Each half of a grab's standing jaw is a welded steel box, open at its lower end. Design the piece that closes it.

- Side walls: two flat plates, 254 mm apart. The outer one is fitted after the closure.
- Front and back walls: gently curved plates. Along the line where the closure stands they are 96 mm apart, and both lie about 35° off square to that line. With the grab upright, the line rises at 52° from the front wall to the back wall.
- It is welded from outside the box. Hot gas must be able to leave, and water must not stay in.
- When the grab shuts, two teeth, each 10 mm wide, press on the front wall right beside the closure. Together they push 8.4 kN square to that wall. They press 90 to 100 mm and 120 to 130 mm from the outer side wall.
- The jaw is painted after welding and works in mud. Two per grab, 240 a year.

A flat rectangle closes the box, because both curved walls run straight across the bay. It is laser cut from 6 mm S355, 254 mm wide and about 92 mm high.

The height is less than the 96 mm between the walls because the edges are cut square while the walls lean by 35°. Each lean takes 3 × tan 35° = 2.1 mm at one corner. The plate then slides in from the side without bevelling. Each long edge leaves a wedge, about 4 mm at its open side. The front one opens outward and takes the weld. The back one opens into the box, so that edge is welded with a fillet in the 54° corner outside.

If the closure took the whole push of the teeth, it would see 8.4 / cos 35° = 10.2 kN. Over two 10 mm widths of 6 mm plate that is 85 MPa, so no stiffener is needed.

An 8 mm hole in the middle would vent the box during welding, but it would not drain it. The front edge lies lowest, and water would stand 42 × sin 52° = 33 mm deep behind the plate, about 0.15 litres. So the plate has a half-round notch of 10 mm radius in the front edge instead, centred 40 mm from one side wall and left open by the weld. There it vents the box, empties its lowest corner and stays at least 40 mm clear of the teeth, whichever side wall it is near. One plate thus serves both halves of the jaw.

The part in build123d (millimetres):

```python
"""Fixed end plate."""

from math import atan2, degrees, floor, sqrt
from build123d import *

FIXED_TUBE = (171, -53)
TINE_T = 20
WALL_T = 6  # closing plates
OUTER_TINE_Y = 264
FIXED_BAY = OUTER_TINE_Y - TINE_T / 2
TUBE_D = 60
BELLY_R = 518
FIXED_BELLY, FIXED_BELLY_SPAN = (-45, -590), (15.5, 66.5)
FIXED_SKIN, FIXED_SKIN_SPAN = (30, -500), (15.5, 73)
DRAIN_R, DRAIN_IN = 10, 40  # half-round notch that vents and drains the box; its centre from a side wall
SKIN_OVERHANG, BELLY_OVERHANG = 1, 2  # degrees past the end plates


def polar(centre, radius, angle):
    return Vector(centre) + Vector(radius, 0).rotate(Axis.Z, angle)


def bearing(start, end):
    way = Vector(end) - Vector(start)
    return degrees(atan2(way.Y, way.X))


def apart(a, b):
    return (Vector(b) - Vector(a)).length


def reach(start, angle, centre, radius):
    """How far a ray runs until it meets a circle."""
    off = Vector(centre) - start
    along = off.dot(polar((0, 0), 1, angle))
    half = sqrt(radius ** 2 - off.length ** 2 + along ** 2)
    return along - half if along > half else along + half


def wall(start, end, first, second):
    """A flat wall on the line from start to end that fits between two circles: its middle, its angle and its height."""
    middle, angle = (start + end) / 2, bearing(start, end)
    faces = [polar(middle, side * WALL_T / 2, angle + 90) for side in (-1, 0, 1)]
    back, on = min(reach(p, angle + 180, *first) for p in faces), min(reach(p, angle, *second) for p in faces)
    return polar(middle, (on - back) / 2, angle), angle, floor(10 * (back + on)) / 10


def end_wall(skin, skin_r, skin_angle, belly, belly_angle):
    return wall(polar(skin, skin_r, skin_angle), polar(belly, BELLY_R, belly_angle), (skin, skin_r), (belly, BELLY_R))


FIXED_SKIN_R = apart(FIXED_SKIN, FIXED_TUBE) + TUBE_D / 2
FIXED_END = end_wall(FIXED_SKIN, FIXED_SKIN_R, FIXED_SKIN_SPAN[0] + SKIN_OVERHANG, FIXED_BELLY, FIXED_BELLY_SPAN[0] + BELLY_OVERHANG)
UPWARD = (Align.CENTER, Align.CENTER, Align.MIN)
height = FIXED_END[2]
width = FIXED_BAY

with BuildPart() as part:
    Box(height, width, WALL_T, align=UPWARD)
    with Locations((height / 2, width / 2 - DRAIN_IN)):  # on the front edge, which lies lowest
        Hole(DRAIN_R)

result = part.part
```
